The detachable right wing tip of an unmanned aircraft has a flat inner part, 335 mm long, before it turns up into a winglet. This is the upper skin of that flat part. Measure x outward from the joint with the wing, y back from the wing's reference line and z up from the chord plane, mm.

- Leading edge: y 83 at the joint, curving to 158 at x 335. Trailing edge: straight, at y 373.
- Section: cambered 4%, 15% thick at the joint, 13.6% at x 335.
- The lower skin meets it on the chord plane. Ribs stand at x 2, 88 and 215.
- At x 47, y 114 a hand screw with a 15 mm folding ring locks the tip. Its seat is at z 17.1, about 4 below the surface, on a solid block.
- Lift at 3.8 g averages 1.3 kPa.
- The wing beside it is grey-painted plastic. 120 a year.

The surface curves both ways, as chord, sweep and thickness all change along it, so flat sheet can't be wrapped over it. Vacuum forming needs a single tool, which suits 120 a year. I use ABS, which forms easily and takes the paint.

Parting on the chord plane means that the skin only ever gets shallower toward its edges, so it lifts straight off the tool. I stop it 0.08 mm above that plane to leave room for glue against the lower skin. The wall is 1.3 mm and the ribs carry it; the widest bay between ribs is 123 mm.

A 17 mm hole at x 47 lets the ring screw sink to its block, with 1 mm round the ring. Only the front of the screw's head then stands above the sloping skin, by about 1.5 mm. The hole weakens the skin where the lock pulls. A 2.5 mm hole at 15 mm on either side therefore takes a small screw that holds the skin down to the block.

CAD program (build123d, mm):

```python
"""Right tip upper skin. Drawn with x outward from the joint, then mirrored, so the finished skin lies at negative x."""

import math
from functools import cache
from itertools import accumulate
from build123d import *

PARTING = 0.08  # formed halves stop so far short of the plane in which they are bonded
SEAM = 0.8  # gap round covers and between modules
CLEAR = {2.2: 2.5, 2.5: 2.9, 2.9: 3.2, 3: 3.4, 4: 4.5, 5: 5.5, 6: 6.6, 8: 8.5}  # holes that screws pass
ROOT_CHORD, TIP_CHORD, SWEEP = 400, 290, 83
THICK, CAMBER = 0.15, 0.04  # NACA 4415, straight underneath behind FLAT_FROM
FLAT_FROM = 0.45
WING_WALL = 1.3
JOINT_X, PANEL, DIHEDRAL = 530, 1010, 0.45
CENTRE_END = JOINT_X - SEAM / 2
HINGE_FROM_TE = 70
HINGE_Z = 7.3
SHROUD = 7
TIP_LOCK, TIP_LOCK_SCREWS = (47, 114, 5), 15  # from the seam, y, z of the pin; its two screws either side
TIP = (
    (0, 83, 373, 0, 0, 0.15),
    (105, 93, 373, 0, 0, 0.15),
    (210, 111, 373, 0, 0, 0.145),
    (295, 138, 373, 0, 0, 0.14),
    (335, 158, 373, 0, 0, 0.136),
    (365, 178, 373, 2.5, 9, 0.133),
    (390, 197, 375, 9, 22, 0.13),
    (420, 226, 379, 28, 46, 0.12),
    (437, 250, 385, 56, 70, 0.115),
    (443, 263, 389, 84, 86, 0.11),
)
TIP_FLAT, TIP_BLUNT = 335, 0.6  # two skins reach so far, then the printed bend
BOOM_X = 490
TAIL_SLOPE, TAIL_CHORD, TAIL_THICK, TAIL_WALL = 39, 298, 0.1, 0.9
TAIL_SPAN = BOOM_X / math.cos(math.radians(TAIL_SLOPE))
TAIL_SKIN = (16, 604)
TAIL_HINGE_Y = 232
TAIL_SHROUD = (6, 1)


def block(x0, x1, y0, y1, z0, z1, mode=Mode.ADD):
    """A block between six faces."""
    add(Solid.make_box(x1 - x0, y1 - y0, z1 - z0, Plane((x0, y0, z0))), mode=mode)


def boss(seats, d, top, bottom, mode=Mode.ADD):
    """Round bosses, or holes, along the z of each seat."""
    add([Solid.make_cylinder(d / 2, top - bottom, Plane(s).offset(bottom)) for s in seats], mode=mode)


def seat(origin, way):
    """A place whose z points along way, and whose x points forward as far as it can."""
    way = Vector(way).normalized()
    ahead = Vector(0, -1, 0) if abs(way.Y) < 0.99 else Vector(1, 0, 0)
    return Plane(origin, x_dir=ahead - way * ahead.dot(way), z_dir=way).location


def blend(rows, at):
    """The values at a place between rows, on curves that never overshoot them."""
    k = max(i for i in range(len(rows) - 1) if i == 0 or rows[i][0] <= at)
    rates = [[(v - u) / (b[0] - a[0]) for u, v in zip(a[1:], b[1:])] for a, b in zip(rows, rows[1:])]
    slopes = [rates[0], *([2 * p * q / (p + q) if p * q > 0 else 0 for p, q in zip(a, b)] for a, b in zip(rates, rates[1:])), rates[-1]]
    h = rows[k + 1][0] - rows[k][0]
    t = (at - rows[k][0]) / h
    return [(1 + 2 * t) * (1 - t) ** 2 * a + t * (1 - t) ** 2 * h * p + t * t * (3 - 2 * t) * b + t * t * (t - 1) * h * q
            for a, b, p, q in zip(rows[k][1:], rows[k + 1][1:], slopes[k], slopes[k + 1])]


def on_skin(solid, start, way):
    """The seat where a line from start leaves a body."""
    spot, normal = max(solid.find_intersection_points(Axis(start, way)), key=lambda hit: hit[0].dot(Vector(way)))
    return seat(spot, normal)


def aerofoil(s, thick, camber):
    """Height of the skin over the chord line at s * s of the chord: above for s > 0, below for s < 0."""
    x = s * s
    if camber and s < 0 and x > FLAT_FROM + 1e-9:
        start = aerofoil(-math.sqrt(FLAT_FROM), thick, camber)
        return start + (-0.0105 * thick - start) * (x - FLAT_FROM) / (1 - FLAT_FROM)
    half = 5 * thick * (0.2969 * abs(s) - 0.126 * x - 0.3516 * x**2 + 0.2843 * x**3 - 0.1015 * x**4)
    mean = camber * ((0.8 * x - x * x) / 0.16 if x < 0.4 else (0.2 + 0.8 * x - x * x) / 0.36)
    return mean + math.copysign(half, s)


def closed(points):
    return Wire([Edge.make_spline(points, parameters=list(range(len(points)))), Edge.make_line(points[-1], points[0])])


def foil_points(chord, thick, camber, inset, blunt, reach=1):
    """Round a section in the yz plane, from below to above, with its leading edge at the origin."""
    def skin(s):
        return Vector(0, chord * s * s, chord * aerofoil(s, thick, camber) + blunt / 2 * s**3)

    points = []
    for k in range(-14, 15):
        s = k / 14 * reach
        way = (skin(s + 1e-4) - skin(s - 1e-4)).normalized()
        points.append(skin(s) + Vector(0, way.Z, -way.Y) * inset)
    return points


def foil(chord, thick, camber, inset=0, blunt=0):
    """A closed section. An inset one stops short of the trailing edge."""
    return closed(foil_points(chord, thick, camber, inset, blunt, 0.92 if inset else 1))


def outer_section(x, inset=0):
    return Pos(x, SWEEP * x / PANEL, 0) * foil(ROOT_CHORD + (TIP_CHORD - ROOT_CHORD) * x / PANEL, THICK, CAMBER, inset)


@cache
def wing_body(which, inset=0):
    """The whole "centre", "outer" or "tail" panel, running on past its ends."""
    if which == "outer":
        return Solid.make_loft([outer_section(x, inset) for x in (-20, PANEL + 20)], ruled=True)
    if which == "centre":
        return Solid.extrude(Pos(-JOINT_X - 20, 0, 0) * Face(foil(ROOT_CHORD, THICK, CAMBER, inset)), (2 * JOINT_X + 40, 0, 0))
    return Solid.extrude(Pos(-20, 0, 0) * Face(foil(TAIL_CHORD, TAIL_THICK, 0, inset)), (TAIL_SPAN + 40, 0, 0))


def tip_section(x, inset=0, upper=None):
    """A section of the tip's flat part, or one side of it, run on past the trailing edge and through the chord plane."""
    lead, trail, _, _, thick = blend(TIP, x)
    if upper is None:
        return Pos(x, lead, 0) * foil(trail - lead, thick, CAMBER, inset, TIP_BLUNT)
    side = foil_points(trail - lead, thick, CAMBER, inset, TIP_BLUNT)[14::1 if upper else -1]
    side.append(side[-1] + (side[-1] - side[-2]).normalized() * 15)
    floor = -10 if upper else 10
    feet = [side[-1], Vector(0, side[-1].Y + 1, floor), Vector(0, side[0].Y - 0.8, floor), side[0]]
    lengths = list(accumulate((abs(b.Y - a.Y) ** 0.5 for a, b in zip(side, side[1:])), initial=0))
    return Pos(x, lead, 0) * Wire([Edge.make_spline(side, parameters=lengths), *Wire.make_polygon(feet, close=False).edges()])


@cache
def tip_flat(inset=0, upper=None):
    """The tip's flat part, running on past its ends."""
    return Solid.make_loft([tip_section(-12 + (TIP_FLAT + 24) * k / 12, inset, upper) for k in range(13)])


HINGE_Y = ROOT_CHORD - HINGE_FROM_TE
HINGE = {
    "centre": Pos(0, HINGE_Y, HINGE_Z),
    "outer": Pos(0, HINGE_Y, HINGE_Z) * Rot(0, 0, math.degrees(math.atan((SWEEP + TIP_CHORD - ROOT_CHORD) / PANEL))),
    "tail": Pos(0, TAIL_HINGE_Y, 0),
}


def ahead_of(which, gap):
    """All that lies more than gap ahead of a panel's hinge line."""
    return HINGE[which] * Solid.make_box(2400, 500, 200, Plane((-1200, -500 - gap, -100)))


@cache
def skin(which, upper):
    """One half of a panel's skin, parted on the chord plane."""
    span = {"centre": (-CENTRE_END, CENTRE_END), "outer": (0, PANEL), "tail": TAIL_SKIN}[which]
    with BuildPart() as p:
        add(wing_body(which))
        block(*span, -10, 500, *((PARTING, 80) if upper else (-80, -PARTING)), Mode.INTERSECT)
        add(ahead_of(which, TAIL_SHROUD[upper] if which == "tail" else SHROUD), mode=Mode.INTERSECT)
        add(wing_body(which, TAIL_WALL if which == "tail" else WING_WALL), mode=Mode.SUBTRACT)
    return p.part


TIP_PIN = Pos(0, *TIP_LOCK[1:]) * Rot(0, 90 + DIHEDRAL, 0)  # the wing's pin, into which the hand screw goes: from the tip seam, parallel to the tube that carries the tip
TIP_SCREW = TIP_PIN * Pos(-12.5, 0, TIP_LOCK[0]) * Rot(0, -90, 0)


@cache
def tip_lock_seats():
    return [on_skin(tip_flat(), (TIP_LOCK[0] + s * TIP_LOCK_SCREWS, TIP_LOCK[1], 0), (0, 0, 1)) for s in (1, -1)]


TIP_WELL = 17


@cache
def tip_skin(upper):
    with BuildPart() as p:
        add(tip_flat())
        block(0, TIP_FLAT - 2 * PARTING, 0, 500, *((PARTING, 80) if upper else (-80, -PARTING)), Mode.INTERSECT)
        add(tip_flat(WING_WALL, upper), mode=Mode.SUBTRACT)
        if upper:
            boss([TIP_SCREW], TIP_WELL, 20, -5, Mode.SUBTRACT)
            boss(tip_lock_seats(), CLEAR[2.2], 1, -3, Mode.SUBTRACT)
    return p.part


piece = tip_skin(True)

with BuildPart() as p:
    add(piece)
    mirror(about=Plane.YZ, mode=Mode.REPLACE)

result = p.part
```
